Each check valve in a small petrol pump has a rubber disc that lifts off a seat. This is the seat; 40,000 are needed a year, two to a pump.
- It drops into a 24 mm pocket in an aluminium body and rests on a shoulder that begins at 22 mm across. Four lugs are then staked over its edge, reaching in to 22.4 mm across.
- A ring gasket, 22 mm outside and 19 mm inside, presses on the face that lies on the shoulder. Either face of the seat may lie there.
- The rubber disc is 13.5 mm across with a 4.3 mm hole. It must cover the openings with about 1 mm to spare.
- A stem with a 3 mm tail is riveted in the centre, its head 4.6 mm across.
- At least 25 mm² of opening for petrol; up to 50 kPa on the shut disc.

The body turns one seat over to make the inlet and the other the outlet, so both faces have to be flat and plain. A disc of brass C260, 1 mm thick, does that. It resists petrol and can be pierced and blanked in one compound die.

It is 23.8 mm across, 0.1 mm clear all round in the pocket, and rests on 0.9 mm of shoulder. The lugs overlap it by 0.7 mm.

Six ports of 2.5 mm give 29 mm². They lie on an 8.8 mm circle, so the rubber disc overlaps them by 1.1 mm outside and 1 mm inside. One large opening would leave the disc unsupported against the back pressure; the small ports leave webs of 1.9 mm between them. The centre hole is 3.1 mm for the stem's tail. All the holes are wider than the sheet is thick, which spares the punches.

CAD program (CadQuery, mm):

```python
"""Valve seat."""

import cadquery as cq

RIVET_PLAY = 0.1
VALVE_D = 24
VALVE_PLAY = 0.2
SEAT_T = 1
SEAT_PORTS, SEAT_PORT_D, SEAT_PCD = 6, 2.5, 8.8
STEM_TAIL_D = 3


def ring(outside, bore, height):
    return cq.Workplane("XY").circle(outside / 2).circle(bore / 2).extrude(height)


ports = (
    cq.Workplane("XY")
    .polarArray(SEAT_PCD / 2, 0, 360, SEAT_PORTS)
    .circle(SEAT_PORT_D / 2)
    .extrude(SEAT_T)
)

seat = ring(VALVE_D - VALVE_PLAY, STEM_TAIL_D + RIVET_PLAY, SEAT_T).cut(ports)

result = seat
```
